Sixty bars a year are needed to tension the chains of pallet conveyors. Each crosses a frame whose two side walls, 4.76 mm thick, have their outer faces 1,080 mm apart, and passes through an upright slot 27.4 mm wide in each. It can be set anywhere over 55 mm of height and must then stay put. A plate 4.76 mm thick covers each slot from outside and has a narrower slot of its own, 13.5 mm wide. Three chain guides sit on the bar, at the middle and 475 mm to each side, and each is pushed up with about 130 N. Glass dust settles on everything.

The bar only bends and is clamped, so bright round C45 bar is used as it comes, 25.4 mm across. It is sawn to length, tapped at both ends and blackened. The guides slide onto the drawn surface, which needs no turning, and the bar has 1 mm of play each side in the slots.

At 1,080 mm it ends flush with the frame's outer faces. Each cover plate then lies against the bar's end, and an M12 screw through the plate's slot clamps the two together at any height. The threads are 24 mm deep.

With 130 N on each guide, the moment at the middle is 130 x 1,080 / 4 + 130 x 65 = 43,600 N mm. The bar's modulus is 1,610 mm³, so the stress is 27 MPa. It bends by about 1 mm, which does not matter against 55 mm of adjustment. Two plain ends also mean that it can go in either way round.

CAD program (CadQuery, mm):

```python
"""Take up bar."""

import math
import cadquery as cq

PITCH = {4: 0.7, 5: 0.8, 6: 1, 8: 1.25, 10: 1.5, 12: 1.75, 14: 2, 16: 2, 20: 2.5}
CONVEYOR_HALF = 540
TAKE_UP_D = 25.4


def tap_drill(m, depth, pitch=None):
    """Diameter and full depth of the hole that is drilled for a blind thread."""
    pitch = pitch or PITCH[m]
    return round(m - pitch + 0.01, 1), depth + 3 * pitch


def drill_point(d):
    return d / 2 / math.tan(math.radians(59))


def tapped(m, z, depth, pitch=None):
    """Blind thread down from z, over its tap drill's hole and point."""
    core, deep = tap_drill(m, depth, pitch)
    return (
        cq.Workplane("XZ")
        .polyline([
            (0, z),
            (m / 2, z),
            (m / 2, z - depth),
            (core / 2, z - depth),
            (core / 2, z - deep),
            (0, z - deep - drill_point(core)),
        ])
        .close()
        .revolve(360, (0, 0, 0), (0, 1, 0))
    )


thread = tapped(12, CONVEYOR_HALF, 24)

bar = (
    cq.Workplane("XY")
    .circle(TAKE_UP_D / 2)
    .extrude(CONVEYOR_HALF, both=True)
    .cut(thread)
    .cut(thread.mirror("XY"))
)

result = bar
```
